This plate shuts the air rooms in the left end block of a valve manifold and carries a 16-pin plug. We need 10,000 a year. Positions are (y from the block's front face, z from its floor), in mm.

- Block recess: y 8 to 163.5, z up to 93.5, less a corner boss at y below 15.5 and z above 85; corner radii 8, at the boss 4.5 and 2.5. It is 3.6 deep; the next gasket needs a flat face 0.6 below the rim, with nothing proud.
- M3 threads: (13, 29.5), (13, 52), (72, 53), and z 87 at y 34, 69, 103, 144.
- M5 rods: (43, 19), (113, 36).
- Air must pass within y 38.25–56.75, z 38.25–46; y 71–79, z 27.25–46; y 93–104.75, z 30.25–46; y 93–104.75, z 5.25–11.75.
- Plug: body 20.3 x 5.1 centred at (137, 46.54), M3 threads at y 122.5 and 153.

The supply room pushes with 0.95 kN at 7 bar; the clamped stack backs the plate.

The recess is 3.6 deep and the gasket's face lies 0.6 below the rim, so the plate is 3 mm thick. I stamp it from 5052-H32 sheet and paint it. The outline follows the recess with 0.3 mm of play, including the step round the corner boss.

Nothing may stand proud, so all nine M3 holes are countersunk to 6.8 on the valve side. The countersink is 1.7 deep and leaves 1.3 mm of plain 3.4 hole beneath it.

The four air windows fill the areas where the rooms overlap, less up to 0.25 mm where a block wall is the limit, so that the plate covers the walls. The plug gets a window of 21.2 x 6.6, and the rods 5.5 mm holes. A window 22 wide would end only 0.1 mm from the countersink at y 122.5, a knife edge that can tear. At 21.2 it leaves 0.5 mm there and still clears the plug's body by 0.4 mm a side, and by 0.2 mm at the rounded corners. The 2.2 mm between hole and window is thin for punching in 3 mm sheet, so I have that hole drilled after stamping.

Beside the supply room's window about 10 mm of plate stands free. Taken as a cantilever at 7 bar, it sees 3 x 0.7 x (10/3)² = 23 MPa. Lifting between the screws matters more, and there the stack helps to hold it.

CAD program (OpenSCAD, mm):

```openscad
// Left plate. Shuts an end block's rooms; countersunk on the side of the valves. The left one carries the link plug.

$fn = 96;
eps = 0.01;

TIE_RODS = [[43, 19], [113, 36]];
BOARD_T = 1.6;
BOARD_Z = 42.4;
PIN_PITCH = 2.54;
STACK_Y = 137;
PLATE_T = 3;
RECESS_Y = [8, 163.5];
RECESS_TOP = 93.5;
RECESS_R = 8;
LUMP = [15.5, 85];                  // the boss in the recess's upper front corner
LUMP_R = 4.5;
NOOK_R = 2.5;
WALL_SCREWS = [[13, 29.5], [13, 52]];
BOSS_SCREWS = [[72, 53], for (y = [34, 69, 103, 144]) [y, 87]];
PLATE_SCREWS = concat(WALL_SCREWS, BOSS_SCREWS);
LINK_EARS = [-14.5, 16];            // unequal, so that the link plug fits one way only
ROD_D = 5.5;
SCREW_D = 3.4;
WINDOW_R = 1.5;

function centred(u, v, w, h) = [[u - w / 2, v - h / 2], [u + w / 2, v + h / 2]];

// Corners (y, z, radius) of the recess, drawn in by a clearance.
function recess(less = 0) =
    let (front = RECESS_Y[0] + less, rear = RECESS_Y[1] - less, top = RECESS_TOP - less,
         y = LUMP[0] + less, z = LUMP[1] - less)
    [[front, -10, 0], [rear, -10, 0], [rear, top, RECESS_R - less],
     [y, top, NOOK_R - less], [y, z, LUMP_R + less], [front, z, NOOK_R - less]];

LINK_Z = BOARD_Z + BOARD_T + PIN_PITCH;
LINK_SCREWS = [for (y = LINK_EARS) [STACK_Y + y, LINK_Z]];
PLATE_OUTLINE = [for (p = recess(0.3)) [p[0], max(p[1], 0.5), p[2] > 0 ? p[2] : 2]];
PLATE_SINK = 6.8;
PLATE_WINDOWS = [
    [[38.5, 38.5], [56.5, 46]],     // EA
    [[71, 27.5], [79, 46]],         // P
    [[93, 30.5], [104.5, 46]],      // EB
    [[93, 5.3], [104.5, 11.7]],     // PE
    centred(STACK_Y, LINK_Z, 21.2, 6.6)     // link plug; 0.5 from the countersink at y 122.5, whose hole is drilled after stamping
];

function xy(p) = [p[0], p[1]];
function unit(v) = v / norm(v);

// An outline of square corners (u, v, radius), each rounded inwards or outwards.
module rounded(points) {
    n = len(points);
    polygon([
        for (i = [0 : n - 1])
            let (p = xy(points[i]), r = points[i][2],
                 a = unit(xy(points[(i + n - 1) % n]) - p),
                 b = unit(xy(points[(i + 1) % n]) - p))
            for (t = [0 : 360 / $fn : 90])
                p + r * (a * (1 - sin(t)) + b * (1 - cos(t)))
    ]);
}

module window(corners, r = WINDOW_R) {
    translate(corners[0])
        offset(r = r) offset(delta = -r)
            square(corners[1] - corners[0]);
}

// A through hole, countersunk from the top of the plate.
module screw_hole() {
    sink_z = PLATE_T - (PLATE_SINK - SCREW_D) / 2;
    rotate_extrude()
        polygon([
            [0, -eps], [SCREW_D / 2, -eps], [SCREW_D / 2, sink_z],
            [PLATE_SINK / 2, PLATE_T], [PLATE_SINK / 2, PLATE_T + eps], [0, PLATE_T + eps]
        ]);
}

difference() {
    linear_extrude(PLATE_T)
        difference() {
            rounded(PLATE_OUTLINE);
            for (w = PLATE_WINDOWS) window(w);
            for (p = TIE_RODS) translate(p) circle(d = ROD_D);
        }
    for (p = concat(PLATE_SCREWS, LINK_SCREWS))
        translate([p[0], p[1], 0]) screw_hole();
}
```
